- Supports the nose of a thin removable cover on a fast unmanned helicopter, from inside.
- Stays in the cover, which slides on from the front. The former then finds a fixed tongue on the frame.
- Tongue: 24 mm wide, 2.5 mm thick, level and pointing forwards, with a narrowed tip. Datum: its mid-plane and the craft's centre plane.
- The cover's inside is an upright oval. At the former's mid-thickness, 10 mm behind the tongue's tip, it is about 72 mm wide and 99 mm high, centred 3.7 mm above the datum. It widens towards the rear; 4 mm further forward it is only about 68 × 93 mm.
- Load: about 11 N rearward on the nose at 210 km/h, less sideways; vibration. Screws further back hold the cover lengthwise.
- It must not mark or dent the 1.2 mm skin.
- -10 to 40 °C.
- 100 a year.

The nose needs to be kept central, not held hard. The slot slides along the tongue, so the rearward load goes to the cover's screws, and only the loads across the tongue reach the former. An 8 mm plate of rigid foam spreads the load round the whole skin at a weight of a few grams, and it is soft enough not to dent it.

The outline is an ellipse of 66 × 91 mm. The edge is square and the cover narrows forwards, so the front face sets the size: an ellipse of 69 × 94 mm would clear the skin at mid-thickness, by some 1.5 to 4.5 mm, but cut into it by up to 0.8 mm at the front face. The front edge of the smaller one clears the skin by at least 0.7 mm, which leaves room for the scatter of the cover, and a fillet of adhesive fills the gap, some 3 to 6 mm at mid-thickness.

A slot 26.7 mm wide and 2.7 mm high, with round ends, lies 3.25 mm below the ellipse's centre. It has 0.2 mm of play over the tongue's thickness, little enough to stop the nose from shaking. But that is only 0.1 mm up or down, too little to slide on blind: on a square mouth the tongue's tip would catch and gouge the foam. So the mouth in the rear face has a bevel of 3 mm at 45° all round, which leads in a tip that comes up to 3 mm too high or too low, and leaves 5 mm of slot to guide the nose. Outline, slot and bevel are milled from flat board in one set-up, with the rear face up.

The model, in FreeCAD:

```python
"""Nose former. Rigid foam, bonded into the cover with a fillet; its slot goes over the frame's tongue.

The origin is the ellipse's centre, 3.25 above the tongue's mid-plane; x runs across, y up, and z to the rear from the front face.
"""

import FreeCAD as App
import Part
from FreeCAD import Vector

CROSS_BAR = (8, 6)
NOSE_BARS = [(-217, 109), (-162, 109)]
NOSE_TRAY_Z = NOSE_BARS[0][1] + CROSS_BAR[1] / 2
NOSE_TRAY_T = 2.5
TONGUE_HALF = 12
FORMER_Z = 116.5
FORMER_T = 8
FORMER = (33, 45.5)  # half width and half height; the square front edge must clear the cover, which narrows forwards
SLOT_BEVEL = 3  # leads the tongue in from the rear

ellipse = Part.Ellipse(Vector(0, FORMER[1], 0), Vector(-FORMER[0], 0, 0), Vector(0, 0, 0))
piece = Part.Face(Part.Wire([ellipse.toShape()])).extrude(Vector(0, 0, FORMER_T))

y = NOSE_TRAY_Z + NOSE_TRAY_T / 2 - FORMER_Z
r = (NOSE_TRAY_T + 0.2) / 2
a = Vector(-TONGUE_HALF, y - r, 0)
b = Vector(TONGUE_HALF, y - r, 0)
c = Vector(TONGUE_HALF, y + r, 0)
d = Vector(-TONGUE_HALF, y + r, 0)
slot = Part.Wire([
    Part.LineSegment(a, b).toShape(),
    Part.Arc(b, Vector(TONGUE_HALF + r, y, 0), c).toShape(),
    Part.LineSegment(c, d).toShape(),
    Part.Arc(d, Vector(-TONGUE_HALF - r, y, 0), a).toShape(),
])
piece = piece.cut(Part.Face(slot).extrude(Vector(0, 0, FORMER_T)))

# the slot's edges on the rear face; the ellipse is far longer
rim = [e for e in piece.Edges if e.CenterOfMass.z > FORMER_T - 0.01 and e.Length < 2 * TONGUE_HALF + 1]
piece = piece.makeChamfer(SLOT_BEVEL, rim)

result = piece
Part.show(result)
```
